- Holds a servo motor in line behind the reducer of a robot's shoulder, inside a bored barrel.
- Datum: the reducer's rear face and the common axis.
- Barrel: bore Ø136.
- Reducer: flange Ø133, twelve holes for M5 on Ø123, the first at 15°. Its keyed input bore, Ø19, runs from 1 to 28 mm deep.
- Motor: flange 80 mm square and 8 mm thick, pilot Ø70, four holes for M6 on Ø90 at 45°. Shaft Ø19 x 35, with a 20 mm key that ends 2 mm from the tip.
- Motor mass 3.1 kg, lying level; peak torque 7 N m.
- Dry, clean air.
- 400 a year.

Thickness is the first decision. The shaft is 35 mm long and the input bore ends at 28, so the adapter must be at least 7 mm thick. The key begins 13 mm from the motor's face and the bore 1 mm in, so it may be 12 mm at most. It is 10 mm: an M6 x 16 screw through the 8 mm flange then gets 8 mm of thread and stays off the reducer.

A ring does the rest, turned from a slug of 6061-T6, then drilled and tapped. It is Ø135.92, so it slides into the barrel by hand and centres there. The motor's pilot sits in its Ø70 bore.

Twelve Ø5.5 holes repeat the reducer's circle, so one set of longer screws clamps adapter and reducer together. Their heads stay clear of the motor's corners.

The part in CadQuery (millimetres):

```python
"""Motor adapter."""

import cadquery as cq

LEAD_IN = 0.5
SLIP = 0.04  # off a spigot that is pushed in by hand
BARREL_BORE = 136
ADAPTER_T = 10
CLEARANCE = {3: 3.4, 4: 4.5, 5: 5.5, 6: 6.6, 8: 9}

MOTOR_PILOT_D, MOTOR_PCD, MOTOR_SCREW = 70, 90, 6
J2_PCD, J2_SCREW = 123, 5

adapter = (
    cq.Workplane("XY")
    .circle(BARREL_BORE / 2 - SLIP)
    .extrude(ADAPTER_T)
    .edges("%CIRCLE")
    .chamfer(LEAD_IN)
    .faces(">Z")
    .workplane()
    .hole(MOTOR_PILOT_D)
    .faces(">Z")
    .edges(cq.selectors.RadiusNthSelector(0))
    .chamfer(LEAD_IN)
)

# J2 case screws
adapter = (
    adapter.faces(">Z")
    .workplane(origin=(0, 0, ADAPTER_T))
    .polarArray(J2_PCD / 2, 15, 360, 12)
    .hole(CLEARANCE[J2_SCREW])
)

# J2 motor screws
adapter = (
    adapter.faces(">Z")
    .workplane(origin=(0, 0, ADAPTER_T))
    .polarArray(MOTOR_PCD / 2, 45, 360, 4)
    .hole(MOTOR_SCREW)
)

result = adapter
```
